Two of these lock a litter box's removable bowl to its hollow axles, and an infrared beam along the axis must pass through them. From the axle's end face, the axle has a 10.5 mm counterbore 2.8 deep, then an M10 x 1.5 thread to a depth of 13, then an 8.5 mm hole to 16.5 and a 6 mm bore. On the other side of that face lies the bowl's wall with its boss, 10.1 thick, with a 12.3 mm hole. When the bowl hangs mouth down it pulls across the axis with up to 40 N on each side. Litter can touch the inner end as the bowl turns, and it is washed with the bowl. Owners undo it by hand with something found in any home, and put it back without clamping the bowl askew. 60,000 a year.

The piece is a screw and a window, so I make it a shoulder screw in clear polycarbonate. It is moulded in a polished tool, with the thread formed between two slides.

The 12 mm shank is 10.4 long against 10.1 of bowl. It seats on the axle's face and leaves 0.3 of play, so tightening never squeezes the bowl. A 15 mm head covers the hole. The threaded end is 10 long, and its first 2.4 stay plain to lie in the counterbore. The shank's draft leaves it thickest under the head, so the bowl bears on it there, and the 40 N acts about 13 from the first thread that grips. The thread's root is about 8.2 across round its bore, so it bends there with some 13 MPa, which polycarbonate bears.

A blind bore, about 6 across, runs up from the threaded end. It keeps the walls even for moulding and leaves only 1.6 of plastic in the beam's way under the slot. The slot is 2.2 wide and 1.4 deep, for a coin. The head's edge is rounded by 1.

The model, in CadQuery:

```python
"""Beam window. A clear shoulder screw that locks the bowl to the axle, and passes the infrared beam. A coin undoes it. z = 0 is its shoulder."""

import math
import cadquery as cq


def sin(angle):
    return math.sin(math.radians(angle))


def cos(angle):
    return math.cos(math.radians(angle))


def tan(angle):
    return math.tan(math.radians(angle))


def polar(radius, angle, centre=(0, 0)):
    return (centre[0] + radius * cos(angle), centre[1] + radius * sin(angle))


SHELL = 3.5  # wall of the bowl and the base shells
RIB_DRAFT = 0.6
CORE_DRAFT = 0.55
MOUTH_Z = 78  # from the axis to the mouth's plane
LIP_R, BAND = 190, 66  # half length of the mouth, half width of its straight ends
BOWL_ARCS = ((45, 18), (122, 78))  # radius and end angle of the mouth's corner arcs; a third runs on to the axis
BOWL_DRAFT = 1.5
WINDOW_HEAD = 15
WINDOW_HEAD_T = 2.2
WINDOW_D = 12
WINDOW_THREAD = 10
WINDOW_GRIP = 10
WINDOW_BORE = 5.6
COIN_SLOT = (2.2, 1.4)
POD_X = 177
HUB_Z = -0.7


def grown(size, by):
    return (size[0] + 2 * by, size[1] + 2 * by)


def chain(radius, band, arcs):
    """Tangent arcs that start level at (band, radius) and turn down toward +x: centre, radius, start and end angle of each."""
    point, angle, out = (band, radius), 0, []
    for r, end in arcs:
        r = r or point[1] / cos(angle)
        centre = (point[0] - r * sin(angle), point[1] - r * cos(angle))
        out.append((centre, r, angle, end))
        point, angle = (centre[0] + r * sin(end), centre[1] + r * cos(end)), end
    return out


def on_arc(arc, angle, inset=0):
    return polar(arc[1] - inset, 90 - angle, arc[0])


MOUTH = chain(LIP_R, BAND, (*BOWL_ARCS, (None, 90)))
BOWL_SIDE = on_arc(MOUTH[-1], 90, MOUTH_Z * tan(BOWL_DRAFT))[0]  # on the axis
KEY_TOP = POD_X + HUB_Z
WINDOW_SHANK = KEY_TOP - BOWL_SIDE + SHELL + 0.3

top = WINDOW_SHANK + WINDOW_HEAD_T
bore_r = (WINDOW_BORE + 0.4) / 2
bore_top = WINDOW_SHANK - 0.8
profile = [
    (0, bore_top),
    (bore_r - (bore_top + WINDOW_GRIP) * tan(CORE_DRAFT), bore_top),
    (bore_r, -WINDOW_GRIP),
    (WINDOW_THREAD / 2 - WINDOW_GRIP * tan(CORE_DRAFT), -WINDOW_GRIP),
    (WINDOW_THREAD / 2, 0),
    (WINDOW_D / 2 - WINDOW_SHANK * tan(RIB_DRAFT), 0),
    (WINDOW_D / 2, WINDOW_SHANK),
    (WINDOW_HEAD / 2, WINDOW_SHANK),
    (WINDOW_HEAD / 2 - WINDOW_HEAD_T * tan(5), top),
    (0, top),
]
window = (
    cq.Workplane("XZ")
    .polyline(profile)
    .close()
    .revolve(360, (0, 0, 0), (0, 1, 0))
    .faces(">Z")
    .edges("%CIRCLE")
    .fillet(1)
    .faces("<Z")
    .edges(cq.selectors.RadiusNthSelector(-1))
    .chamfer(0.8)
)

# the coin slot widens toward the top
slot = (WINDOW_HEAD - 3.5, COIN_SLOT[0])
coin_slot = (
    cq.Workplane("XY", origin=(0, 0, top - COIN_SLOT[1]))
    .rect(*slot)
    .workplane(offset=COIN_SLOT[1])
    .rect(*grown(slot, COIN_SLOT[1] * tan(2)))
    .loft(ruled=True)
)

result = window.cut(coin_slot)
```
